Cables rise through the middle of an oil-filled robot waist. This piece keeps the oil away from them.

- Datum: the reducer's fixed output face; heights are upward.
- Fixed plate: bore 70 mm, from 0 to 30 mm. The part stands still with it.
- Below the face: a recess 85 mm wide and 3 mm deep in the robot's foot.
- A gear with a 74 mm bore turns round it from 31 mm upward.
- A 70 mm shaft seal, fixed in the turning frame, runs on it from 184 to 191 mm, at up to 175°/s.
- Inside: three hoses of 18 mm, two cables of 16 mm and one of 10 mm, which twist by ±180°.
- No load but seal drag and cable rub.
- 20 a year.

The outside is tied to 70 mm by the seal and the fixed plate, so only the wall is free. I bore it to 64 mm. The cables then fill 39% of the hole and have room to twist. The wall of 2.9 mm is still stiff enough to turn.

The outside is 69.85 mm. That leaves a gap for retaining compound over the 30 mm in the plate, which holds the tube and closes the oil's way down. It also leaves 2 mm to the turning gear.

A collar, 84 mm wide and 2.7 mm thick, lies in the recess and sets the height against the plate. The tube ends 7 mm above the seal.

A collar as thick as the recess is deep could, with 0.1 mm of error on each, stand 0.2 mm proud and hold the foot off the reducer. The gap of 0.3 mm under this one leaves at least 0.1 mm with the same errors.

The collar also means that the tube goes in from below, against the seal's lip, which faces the oil. A plain 0.6 mm chamfer would leave the top end 68.65 mm wide, which can fold or cut the lip. So the top 5 mm taper to 65.85 mm, and the taper's edges are rounded and polished. That leaves 0.9 mm of wall at the end, so the bore's edge there is rounded by only 0.3 mm. The taper starts 2 mm above the seal.

It is turned from C45 tube. The seal moves at only about 0.1 m/s, so its track is not hardened.

The model, in CadQuery:

```python
"""Cable tube. z runs up from the underside of the robot's foot; the reducer's output face, the datum, is at z = WAIST_Z = 80."""

import cadquery as cq

LEAD_IN = 0.6
FOOT_FLOOR = (56, 86)
WAIST_Z = FOOT_FLOOR[1] - 6
DRUM_TOP = 272
CABLE_TUBE = (70, 64, WAIST_Z - 3, DRUM_TOP + 6)

TUBE_COLLAR = 84
COLLAR_GAP = 0.3  # between the collar's underside and the floor of the foot's recess
LIP_TAPER = (65.85, 5)  # spreads the seal's lip as the tube goes in from below: diameter at the top end, and length
LIP_EDGE = 0.3  # radius of the taper's edges, which are polished, and of the bore's edge beside them
TUBE_LOW, TUBE_R, BORE_R = CABLE_TUBE[2] + COLLAR_GAP, (CABLE_TUBE[0] - 0.15) / 2, CABLE_TUBE[1] / 2
CABLE_SLEEVE = [
    (BORE_R + LEAD_IN, TUBE_LOW),
    (TUBE_COLLAR / 2 - LEAD_IN, TUBE_LOW),
    (TUBE_COLLAR / 2, TUBE_LOW + LEAD_IN),
    (TUBE_COLLAR / 2, WAIST_Z - LEAD_IN),
    (TUBE_COLLAR / 2 - LEAD_IN, WAIST_Z),
    (TUBE_R, WAIST_Z),
    (TUBE_R, CABLE_TUBE[3] - LIP_TAPER[1]),
    (LIP_TAPER[0] / 2, CABLE_TUBE[3]),
    (BORE_R, CABLE_TUBE[3]),
    (BORE_R, TUBE_LOW + LEAD_IN),
]

# the circular edges at the top end and at the foot of the taper, by their centres
LIP_EDGES = cq.selectors.BoxSelector(
    (-1, -1, CABLE_TUBE[3] - LIP_TAPER[1] - 1), (1, 1, CABLE_TUBE[3] + 1)
)

result = (
    cq.Workplane("XZ")
    .polyline(CABLE_SLEEVE)
    .close()
    .revolve(360, (0, 0, 0), (0, 1, 0))
    .edges(LIP_EDGES)
    .fillet(LIP_EDGE)
)
```
